Upper half of a robot's neck: it turns with a spindle at its foot and carries the tilting head at its top. Heights are in mm from the foot, which rests on a washer.
- Spindle: 7.94 mm across, rising 13.4 into the column, joined by a cross pin that runs side to side at 7.4. The pin is 3.98 mm, with a knurled band of 4.08 that must grip in one wall, 4 to 7 mm from the axis.
- Tilt joint: a shoulder screw, 5.94 mm across, runs front to back at 78.4. Its 16 mm shoulder must take the column and two 1.6 mm washers, and still turn.
- A servo bracket stands behind on two 6 mm spacers, with M3 screws at 34.4 and 65.4 that reach 7 mm in.
- Load: 0.9 N m of bending and 1.1 N m of torque.
- Five a year.

The column is a 14 mm brass bar, 86.4 long, turned and then milled. At five a year that beats any built-up part, and brass reams cleanly for the pin.

The foot is bored 8 mm, 14.4 deep, 1 mm past the spindle's end. That leaves 3 mm of wall, the length that the knurled band needs. The 4 mm cross hole is drilled in a jig.

Above, two flats 12.5 mm apart seat the washers and the spacers. With two 1.6 mm washers that makes 15.7 mm on a 16 mm shoulder, so the joint keeps 0.3 mm of float when the screw is tight. The 6 mm hole for the shoulder and the two M3 holes go through from the same flat.

Between foot and flats the bar has a 10 mm waist. The bore stops 1 mm below its taper, so the waist is solid, and 900 N mm / 98 mm³ gives 9 MPa there.

CAD program (build123d, mm):

```python
"""Column. Its foot is at z = 31.6, so heights from the foot are z - 31.6; y points to the back."""

from build123d import *

MOUTH = 0.3
TUBE_D = 14
TUBE_TOP = 30
SPINDLE_D = 8
SPINDLE_TOP = 45
WASHER_T = 1.6
COLUMN_H, COLUMN_TOP, WAIST, WAIST_D, FLAT = 110, 118, (48, 61), 10, 6.25
HOOK_Z = 39
HOOK_D = 4
TILT_SPACERS = (66, 97)
HIGH = (Align.CENTER, Align.CENTER, Align.MAX)
X, Y, Z = Vector(1, 0, 0), Vector(0, 1, 0), Vector(0, 0, 1)
FLIP = Rot(180, 0, 0)


def frame(origin, z, x=None):
    """A place with its z and x axes along the given ways."""
    return Plane(origin=origin, x_dir=x, z_dir=z).location


def turned(profile, axis=Axis.Z):
    """Revolves a profile of (radius, length) about x, y or z, in the part being built."""
    with BuildSketch(Plane(origin=(0, 0, 0), x_dir=axis.direction, z_dir=Y if axis != Axis.Y else Z)) as section:
        Polygon(*[(along, radius) for radius, along in profile], align=None)
    revolve(section.sketch, axis=axis)


def bore(places, d, depth, mode=Mode.SUBTRACT, rise=0):
    """A hole from each place down its z axis; with Mode.ADD a boss."""
    with Locations(*[place * Pos(0, 0, rise) for place in places]):
        Cylinder(d / 2, depth + rise, align=HIGH, mode=mode)


def mouth(places, d, size=MOUTH):
    """The lead-in of a bore."""
    with Locations(*places):
        Cone(d / 2 - MOUTH, d / 2 + size, MOUTH + size, align=HIGH, mode=Mode.SUBTRACT)


def block(xs, ys, zs, mode=Mode.ADD):
    with Locations(tuple(sum(span) / 2 for span in (xs, ys, zs))):
        Box(*(abs(b - a) for a, b in (xs, ys, zs)), mode=mode)


HOOK_HOLE = frame((TUBE_D / 2, 0, HOOK_Z), X)
COLUMN_FOOT = TUBE_TOP + WASHER_T
COLUMN_PROFILE = [(0, COLUMN_FOOT), (TUBE_D / 2, COLUMN_FOOT), (TUBE_D / 2, WAIST[0] - 1), (WAIST_D / 2, WAIST[0] + 2), (WAIST_D / 2, WAIST[1] - 3), (TUBE_D / 2, WAIST[1]),
                  (TUBE_D / 2, COLUMN_TOP - 1.5), (TUBE_D / 2 - 1.5, COLUMN_TOP), (0, COLUMN_TOP)]

with BuildPart() as column:
    turned(COLUMN_PROFILE)
    for side in (-1, 1):
        block((-TUBE_D, TUBE_D), (side * FLAT, side * TUBE_D), (WAIST[1] - 2, COLUMN_TOP), Mode.SUBTRACT)
    bore([frame((0, 0, COLUMN_FOOT), -Z)], SPINDLE_D, SPINDLE_TOP + 1 - COLUMN_FOOT)
    mouth([Pos(0, 0, COLUMN_FOOT) * FLIP], SPINDLE_D)
    bore([HOOK_HOLE], HOOK_D, TUBE_D)
    bore([frame((0, FLAT, COLUMN_H), Y)], 6, TUBE_D)
    mouth([frame((0, FLAT, COLUMN_H), Y)], 6)
    bore([frame((0, FLAT, z), Y) for z in TILT_SPACERS], 3, TUBE_D)

result = column.part
```
